This is the metal centre of a driven wheel on a cleaning robot that two people carry, so grams count. The finished wheel is 90 in diameter and 35 wide. Its polyurethane tyre is moulded straight on to your part and needs at least 5 mm of thickness; it must not creep round or come off.

From the wheel's middle plane: the axle has a 15.96 seat and a 5 mm wide key, 16 long, whose top is 10 from the axis. A 20 mm shoulder bears on the hub at -9.5 and a 20 mm sleeve at +9.5, and the two are clamped together.

The wheel carries up to 156 N and 7.6 N·m, reversing, on aluminium module frames outdoors. Four per robot, 1,200 a year.

I turn the hub from 6061 bar. At 1,200 a year a casting die would have little to save, and rim and bore come out of one chucking, so they run true to each other.

The outside is 78, which leaves 6 mm of tyre, and it is knurled to key the polyurethane against torque. Shoulder and sleeve fix the web at 19 wide. The rim stays 35 wide but only 4 thick, and six 18 mm holes go through the web. Together these bring the hub to about 0.2 kg, where a plain bored disc would weigh 0.43.

The bore is 16 with a broached 5 mm keyway reaching 10.3 from the axis, 0.3 above the key. At 7.6 N·m the key pushes with 950 N on about 22 mm², or 43 MPa, which 6061 takes easily. The holes start 30 degrees from the keyway, so it lies under solid web. Black anodising finishes it.

CAD program (CadQuery, mm):

```python
"""Wheel hub. The rim is knurled, to key the tyre."""

import cadquery as cq

LEAD_IN = 0.5
WHEEL_D = 90
WHEEL_W = 35
TYRE_T = 6
HUB_D, HUB_RIM, HUB_WEB, HUB_BORE, HUB_HOLE, HUB_PCD = WHEEL_D - 2 * TYRE_T, 4, 19, 16, 18, 48
KEY_W = 5
KEYWAY_RISE = 2.3

recess = HUB_D - 2 * HUB_RIM
recess_depth = (WHEEL_W - HUB_WEB) / 2

hub = (
    cq.Workplane("XY")
    .cylinder(WHEEL_W, HUB_D / 2)
    .faces(">Z").workplane().circle(recess / 2).cutBlind(-recess_depth)
    .faces("<Z").workplane().circle(recess / 2).cutBlind(-recess_depth)
    .faces(">Z").workplane().hole(HUB_BORE)
)

# lead-ins at both ends of the bore and at the mouths of the recesses
smallest = cq.selectors.RadiusNthSelector(0)
hub = (
    hub.edges(smallest)
    .add(hub.faces(">Z").edges(smallest))
    .add(hub.faces("<Z").edges(smallest))
    .chamfer(LEAD_IN)
)

hub = (
    hub.faces(">Z").workplane()
    .polarArray(HUB_PCD / 2, 30, 360, 6)
    .hole(HUB_HOLE)
)

keyway = cq.Workplane("XY").box(
    HUB_BORE / 2 + KEYWAY_RISE, KEY_W, WHEEL_W, centered=(False, True, True)
)

result = hub.cut(keyway)
```
